Both legs of a walking toy are driven from one shaft, and its two cranks must point the same way. All positions are from the toy's mid-plane.

The shaft turns in plain notches, 2.2 mm wide, in walls from 16 to 18 on each side. A plastic gear with a 2.35 bore occupies 4 to 7.2 on the right; it is pressed on from the right end and must stop at 4. Fixed cheeks at 3.05 and 7.55 keep the shaft from wandering sideways. The cranks, of ABS, press on from both ends. Their bores are 1.97 across, begin at 18.2 and end at 27; over the outer 5.3 mm they have a flat 0.685 from the axis.

A stalled motor puts 55 mN·m into the gear, and one crank may have to take it all, as 3.7 N at a pin 15 mm off the axis and about 34 out. Plan for 100,000 a year.

Steel is the choice for a shaft this thin. The pin's 3.7 N acts about 17 mm outside the bearing, so the bending moment is 63 N·mm and the stress in a 2 mm round is 32 × 63 / (π × 2³) = 80 MPa. With the torque's 35 MPa in shear it comes to about 100, which low-carbon wire stands easily.

The shaft is 54 mm long and is cold headed from wire, which upsets a collar and a gear seat from the same piece with almost no waste. The collar is 3.6 across and 0.8 thick. The gear stops on it at 4 mm, and its other face runs 0.15 from the cheek.

The gear's seat is 2.4 across. The 2 mm end therefore passes freely through the 2.35 bore, which grips only on the last few millimetres.

Each end has a flat 5.5 long and 0.7 from the axis. Both flats lie in one plane on the same side, so the cranks can only go on in phase.

A smooth shaft would not carry the stalled motor's torque safely. The gear would hold by friction alone: 55 N·mm at a radius of 1.2 asks for 46 N round the seat, from a plastic bore that starts only 0.05 tight and slackens with time. A flat that took the 55 N·mm alone would press about 60 MPa into the crank at its edge, and ABS yields near 45. Straight knurls are therefore rolled on after heading, each with 20 crests 0.05 high: on the gear's seat from 4.3 to 6.7, to 2.5 across, and from 18.5 to 21.3 on each side, to 2.1 across. At stall their flanks press 55 / (20 × 0.05 × 2.4 × 1.22) = 19 MPa into the gear and 55 / (20 × 0.05 × 2.8 × 1.02) = 19 MPa into a crank, less than half of what ABS yields at. The gear still passes the end knurl freely, a crank's flat is 2.2 mm on to the shaft's before the knurl bites, and the bearings stay plain.

CAD program (FreeCAD, mm):

```python
"""Crankshaft. The gear's seat lies at -z, the flats at +x."""

import FreeCAD as App
import Part
from FreeCAD import Vector

LEAD_IN = 0.3
GEAR_Y, GEAR_T, GEAR_HUB = 5, 2, (5, 1.2)
SHAFT_D = 2
SHAFT_EDGE = 0.2
CRANKSHAFT_L = 54
GEAR_SEAT_D, COLLAR = 2.4, (3.6, 0.8)  # the crank gear passes the shaft's end freely, and is pressed up to a collar
FLAT_AT, FLAT_L = 0.7, 5.5  # a flat at each end of the crankshaft, both in one plane, sets the cranks in phase before the knurl behind it bites
KNURL_H, KNURL_CRESTS = 0.05, 20
KNURLS = [(GEAR_SEAT_D, -6.7, -4.3), (SHAFT_D, -21.3, -18.5), (SHAFT_D, 18.5, 21.3)]  # the diameter under the crests, and both ends; the bearings between them stay plain


def steel_shaft(length):
    shaft = Part.makeCylinder(SHAFT_D / 2, length, Vector(0, 0, -length / 2))
    return shaft.makeChamfer(SHAFT_EDGE, [e for e in shaft.Edges if isinstance(e.Curve, Part.Circle)])


collar_z = GEAR_T / 2 - GEAR_Y
seat_l = GEAR_T + GEAR_HUB[1] - LEAD_IN
shaft = steel_shaft(CRANKSHAFT_L).multiFuse([
    Part.makeCylinder(COLLAR[0] / 2, COLLAR[1], Vector(0, 0, collar_z)),
    Part.makeCylinder(GEAR_SEAT_D / 2, seat_l, Vector(0, 0, collar_z - seat_l)),
    Part.makeCone(SHAFT_D / 2, GEAR_SEAT_D / 2, LEAD_IN, Vector(0, 0, -GEAR_Y - GEAR_T / 2 - GEAR_HUB[1])),
]).removeSplitter()

for end in (-1, 1):
    z = end * (CRANKSHAFT_L - FLAT_L) / 2 - FLAT_L / 2
    shaft = shaft.cut(Part.makeBox(SHAFT_D, SHAFT_D, FLAT_L, Vector(FLAT_AT, -SHAFT_D / 2, z)))

crests = []
for diameter, z0, z1 in KNURLS:  # straight crests with flanks at 45 degrees, rooted in the shaft
    root = Vector(diameter / 2 - KNURL_H, -2 * KNURL_H, z0)
    profile = Part.makePolygon([
        root,
        Vector(diameter / 2 + KNURL_H, 0, z0),
        Vector(diameter / 2 - KNURL_H, 2 * KNURL_H, z0),
        root,
    ])
    crest = Part.Face(profile).extrude(Vector(0, 0, z1 - z0))
    for i in range(KNURL_CRESTS):
        crests.append(crest.rotated(Vector(0, 0, 0), Vector(0, 0, 1), i * 360 / KNURL_CRESTS))

result = shaft.multiFuse(crests).removeSplitter()
Part.show(result)
```
